- Inside a robot arm's joint, it clamps the outer ring of the motor's front bearing, so that the rotor can't shift along its axis.
- Bearing: 25 x 37 x 7 mm. Its ring may be up to 0.12 mm under width.
- Motor housing: the ring stands 0.15 mm proud of the floor of a recess 52 mm across. The recess is 2.15 mm deep from that floor to its front edge.
- Floor: four M2 threads on a 44 mm circle, at 45°.
- A gear part spins 2.5 mm in front of the bearing. Its 28 mm nose reaches back to the bearing's inner ring.
- Thrust: up to 200 N, both ways.
- Grease, up to about 65 °C. 16 a year.

There are 2 mm to work in, and nothing may stand proud, because the gear spins half a millimetre away. So this is a flat ring of 2 mm C45, laser-cut, with countersunk holes. An M2 head sinks 1.24 mm and disappears.

The ring is 51 mm outside, with half a millimetre of play in the recess. Its 34 mm bore bears on the outer 1.5 mm of the bearing and leaves 3 mm round the spinning nose.

It must press on the bearing before it touches the housing. The 0.15 mm gap does that even with the narrowest ring, where 0.03 mm is left.

At 200 N each screw carries 50 N of thrust, about 24 MPa in an M2.

The model, in CadQuery:

```python
"""Rotor retainer L. Its screws draw the front bearing's outer ring onto the motor housing's lip: the gear's thrust is taken both ways, warm or cold. The recess's front edge is at z = 58, and the bearing lies toward +z."""

import cadquery as cq

CLEARANCE = {2: 2.4}
SUNK_HEAD = 2.24  # ISO 10642, times the thread
BEARINGS = {6805: (25, 37, 7)}
ROTOR_RETAINER_T = 2

cup_z = 24
gear_l = 34
bearing = 6805
gear_end = cup_z + gear_l

seat = BEARINGS[bearing][1]
size = 2
retainer = (
    cq.Workplane("XY", origin=(0, 0, gear_end))
    .circle((seat + 14) / 2)
    .circle((seat - 3) / 2)
    .extrude(ROTOR_RETAINER_T)
    .faces("<Z")
    .workplane()
    .polarArray((seat + 7) / 2, 45, 360, 4)
    .cskHole(CLEARANCE[size], SUNK_HEAD * size, 90)
)

result = retainer
```
